- Mounts a small servo on a robot's wrist so that its toothed belt can be tightened.
- Datum: motor axis, on the wrist housing's face. The driven pulley lies 66 away toward -x.
- Housing: M4 threads at (-18, ±34) and (12, ±28.5). Its edge is a 36 radius round the motor axis, and the belt's room inside it has a radius of 26.
- Motor: 40 square, 0.76 kg, pilot 30 across and 2.5 high, four M4 screws on a 46 circle at 45°.
- A motor cover is held by two M3 screws at (0, ±30).
- A separate lid over the rest of the belt ends at x = -26.5.
- Belt pull about 90 N at peak; the centre distance must adjust by 2 each way.
- 20 a year.

The motor has to slide toward or away from the driven pulley and then stay put. The plate is flat S235, 4 mm, laser-cut, with four slots of 8 × 4.5 mm along x. An M4 screw can move 2 mm each way in them.

The motor's pilot hole is milled to 30 mm, because it sets the shaft's place; a laser edge isn't accurate enough. Motor and cover screw into threads in the plate, so both move with it and stay aligned.

The outline follows the housing's edge, 36 mm round the motor, and closes the belt's room. It is cut off straight at x = -26, which leaves 0.5 mm to the lid with the motor at its nominal place; tightening the belt widens that gap. The lid goes on after tensioning, so the belt can be seen and felt while it is set.

The model, in build123d:

```python
"""Twist motor plate. Carries the J6 motor; its slots set the belt's tension.
The motor sits against z = 0; the wrist housing's face, the brief's datum, is at z = 4"""

import math
from collections import namedtuple
from build123d import *

X, Y, Z, O = Vector(1, 0, 0), Vector(0, 1, 0), Vector(0, 0, 1), Vector(0, 0, 0)
V = Vector
CUT = Mode.SUBTRACT
PITCH = {3: 0.5, 4: 0.7, 5: 0.8, 6: 1, 8: 1.25, 10: 1.5, 12: 1.75, 16: 2}  # ISO 261, coarse
CLEAR = {3: 3.4, 4: 4.5, 5: 5.5, 6: 6.6, 8: 9, 10: 11, 12: 13.5, 16: 18}  # ISO 273
DRILL_POINT = 118
LEAD_IN = 0.5
J6_MOTOR = (63.5, 18)
WRIST_PLATE_T = 4
WRIST_TOP = [(0, 0, 50), (*J6_MOTOR, 36)]
MOTOR_PLATE_T = 5
BELT_PLAY = 4
Servo = namedtuple("Servo", "frame length flange pilot pilot_h pcd screw shaft shaft_l geared")
SERVO_150 = Servo(40, 115, 6, 30, 2.5, 46, 4, 8, 25, False)


def seat(at=O, way=Z):
    """A place at a point, with its z along a way."""
    return Plane(V(at), x_dir=Y if abs(way.X) > 0.5 else X, z_dir=way).location


def ring(count, pcd, at=O, way=Z, turn=0):
    """A bolt circle; unless it is turned, its holes straddle the axes."""
    return [(seat(at, way) * Rot(0, 0, turn + (k + 0.5) * 360 / count) * Pos(pcd / 2, 0, 0)).position for k in range(count)]


def grid(xs, ys, zs):
    each = lambda v: v if isinstance(v, (tuple, list, range)) else (v,)
    return [V(x, y, z) for x in each(xs) for y in each(ys) for z in each(zs)]


def pair(half, middle=0):
    return (middle - half, middle + half)


Hole = namedtuple("Hole", "kind at way d depth through pitch")
HOLE_TABLE = []  # the holes of the pieces built so far, as on a drawing's hole table


def sink(kind, points, way, d, depth, through, profile, pitch=0):
    """Cuts a hole of that profile at each point; way points out of the face."""
    section = Face(Wire.make_polygon([(r, 0, z) for r, z in profile]))
    tool = Solid.revolve(section, 360, Axis.Z)
    add([tool.moved(seat(p, way)) for p in points], mode=CUT)
    HOLE_TABLE.extend(Hole(kind, V(p), way, d, depth, through, pitch) for p in points)


def first_drill(d, pitch=0):
    """The drill that goes before a tap, or before a reamer."""
    return round(d - (pitch or (0.2 if d < 13 else 0.5)) + 0.01, 1)


def drill_point(d):
    return d / 2 / math.tan(math.radians(DRILL_POINT / 2))


def run_out(pitch=0):
    """How much deeper that drill goes."""
    return 3 * pitch or 0.5


def sized(kind, points, way, d, depth, through, pitch=0):
    r, end = first_drill(d, pitch) / 2, depth + run_out(pitch)
    floor = [(0, -depth)] if through else [(r, -depth), (r, -end), (0, -end - drill_point(2 * r))]
    sink(kind, points, way, d, depth, through, [(0, 0), (d / 2, 0), (d / 2, -depth), *floor], pitch)


def tapped(points, way, m, depth, through=False, pitch=None):
    sized("tap", points, way, m, depth, through, pitch or PITCH[m])


def bored(at, way, d, depth, through=False):
    """A seat of H7 with its lead-in."""
    sink("bore", [at], way, d, depth, through, [(0, 0), (d / 2 + LEAD_IN, 0), (d / 2, -LEAD_IN), (d / 2, -depth), (0, -depth)])


def flank(a, b):
    """The way, in radians, that the tangent from one (x, y, radius) circle to the next faces."""
    return math.atan2(b[1] - a[1], b[0] - a[0]) - math.acos((a[2] - b[2]) / math.dist(a[:2], b[:2]))


def hull(circles, inset=0):
    """The outline stretched round (x, y, radius) circles, given anticlockwise."""
    ahead = circles[1:] + circles[:1]
    outs = [flank(a, b) for a, b in zip(circles, ahead)]
    rim = lambda c, t: V(c[0] + (c[2] - inset) * math.cos(t), c[1] + (c[2] - inset) * math.sin(t))
    edges = []
    for a, b, before, after in zip(circles, ahead, outs[-1:] + outs, outs):
        edges += [Edge.make_three_point_arc(rim(a, before), rim(a, before + (after - before) % math.tau / 2), rim(a, after)),
                  Edge.make_line(rim(a, after), rim(b, after))]
    return Face(Wire(edges))


def slab(circles, plane, z0, z1, inset=0, mode=Mode.ADD):
    extrude(plane.offset(z0) * hull(circles, inset), z1 - z0, dir=plane.z_dir, mode=mode)


def slots(points, m):
    """Slots along x for screws, through a plate that lies on z = 0."""
    with BuildSketch() as outline:
        with Locations(*((h.X, h.Y) for h in points)):
            SlotOverall(m + BELT_PLAY, CLEAR[m])
    extrude(outline.sketch, MOTOR_PLATE_T, mode=CUT)


TWIST_SLOTS = grid(-18, pair(34), WRIST_PLATE_T) + grid(12, pair(28.5), WRIST_PLATE_T)
TWIST_EDGE = -26
MOTOR_COVER_SCREWS = grid(0, pair(30), 0)

with BuildPart() as p:
    slab([(-math.hypot(*J6_MOTOR), 0, WRIST_TOP[0][2]), (0, 0, WRIST_TOP[1][2])], Plane.XY, 0, WRIST_PLATE_T)
    split(bisect_by=Plane.YZ.offset(TWIST_EDGE))
    slots(TWIST_SLOTS, 4)
    bored(O, -Z, SERVO_150.pilot, WRIST_PLATE_T, through=True)
    tapped(ring(4, SERVO_150.pcd), -Z, 4, WRIST_PLATE_T, through=True)
    tapped(MOTOR_COVER_SCREWS, -Z, 3, WRIST_PLATE_T, through=True)

result = p.part
```
